- Holds an upside-down paint can beside a road robot and screens its spray tip from the wind.
- Datum: x outward from the back's outer face, y rearward from the can's axis, z from the road at the lowest setting.
- Can: 65 mm across, axis at x = 34.5, from z = 68 to 238. The tip ends at z = 30. The user takes it out by hand.
- The back slides flat on a fixed plate; an M5 screw holds a guide to it at y = -22, z = 130.
- A 10 mm wide lever reaches the tip from behind at about z = 30 to 40. Its return spring sits on an M4 stud at z = 56.
- A strap round the can is held by M3 studs at x = 12, z = 195, one on each side.
- Welded to it: inside, a ledge with its top at z = 68, which carries the can; on the rear wall, the lever's bracket at z = 68 to 98 and the height clamp's lug at z = 176 to 220.
- 20 mm edges pass beneath. Load: 100 N down from the can.
- 40 a year.

A can that is steadied on three sides and open on the fourth suggests a channel: one 2 mm 5052 blank with two bends. Inside it is 69 mm wide, 2 mm more than the can on each side. The walls are 54 mm deep, so 13 mm of the can stands out for the hand.

The back runs from z = 25 to 277. That clears a 20 mm edge and still reaches 5 mm below the tip. The side walls' lower edges run level at z = 25 too. If they rose to 37 at the open side, they would be at z = 32 beside the tip, leave its last 2 mm bare and screen none of the jet. Level, they cover the tip and, but for the notch, the jet's first 5 mm; its other 25 mm stay unscreened.

In the rear wall a 12 mm notch, open below and 47 mm high at its top, lets the lever through with 1 mm on each side. The holes for spring stud, strap studs and press nut are cut in the flat blank. Tumbling takes off the sharp edges before welding and powder coat.

CAD program (CadQuery, mm):

```python
"""Right shield."""

import cadquery as cq

PRESS_NUT = {4: (5.4, 7.9, 2), 5: (6.4, 8.7, 2), 6: (8.75, 11, 4)}  # hole, body, height
THIN, THIN_R = 2, 2  # sheet and its inner bend radius
CAN_D = 65
SHIELD_DEEP, SHIELD_LOW, SHIELD_HIGH, SHIELD_EDGE_LOW, SHIELD_EDGE_HIGH = 54, 25, 277, 25, 251  # level below, 5 under the spray tip
SHIELD_Y = CAN_D / 2 + 2 * THIN
CAN_AT = THIN + CAN_D / 2
STRAP_Z = 195
STRAP_STUD_AT = 12
GUIDE_AT = (-22, 130)
ROCKER_T = 10
NOTCH_W, NOTCH_TOP = ROCKER_T + 2, 47
SPRING_Z = 56

land = THIN + THIN_R + 3

inside = (
    cq.Workplane("XY", origin=(THIN, 0, 0))
    .box(SHIELD_DEEP, 2 * (SHIELD_Y - THIN), SHIELD_HIGH, centered=(False, True, False))
    .edges("|Z and <X")
    .fillet(THIN_R)
)
outline = (
    cq.Workplane("XZ")
    .polyline([(0, SHIELD_LOW), (land, SHIELD_LOW), (SHIELD_DEEP, SHIELD_EDGE_LOW), (SHIELD_DEEP, SHIELD_EDGE_HIGH),
               (land, SHIELD_HIGH), (0, SHIELD_HIGH)])
    .close()
    .extrude(2 * SHIELD_Y, both=True)
    .edges("|Y and >X")
    .fillet(4)
)
shield = (
    cq.Workplane("XY")
    .box(SHIELD_DEEP, 2 * SHIELD_Y, SHIELD_HIGH, centered=(False, True, False))
    .edges("|Z and <X")
    .fillet(THIN_R + THIN)
    .cut(inside)
    .intersect(outline)
)

# the rocker's notch and the stud of its spring
notch = (
    cq.Workplane("XZ")
    .moveTo(CAN_AT, 0)
    .rect(NOTCH_W, 2 * NOTCH_TOP)
    .extrude(-SHIELD_Y)
    .edges("|Y")
    .fillet(2)
)
spring_hole = cq.Workplane("XZ").moveTo(CAN_AT, SPRING_Z).circle(4 / 2).extrude(-SHIELD_Y)

strap_holes = cq.Workplane("XZ").moveTo(STRAP_STUD_AT, STRAP_Z).circle(3 / 2).extrude(SHIELD_Y, both=True)
guide_hole = cq.Workplane("YZ").moveTo(*GUIDE_AT).circle(PRESS_NUT[5][0] / 2).extrude(THIN)

result = shield.cut(notch).cut(spring_hole).cut(strap_holes).cut(guide_hole)
```
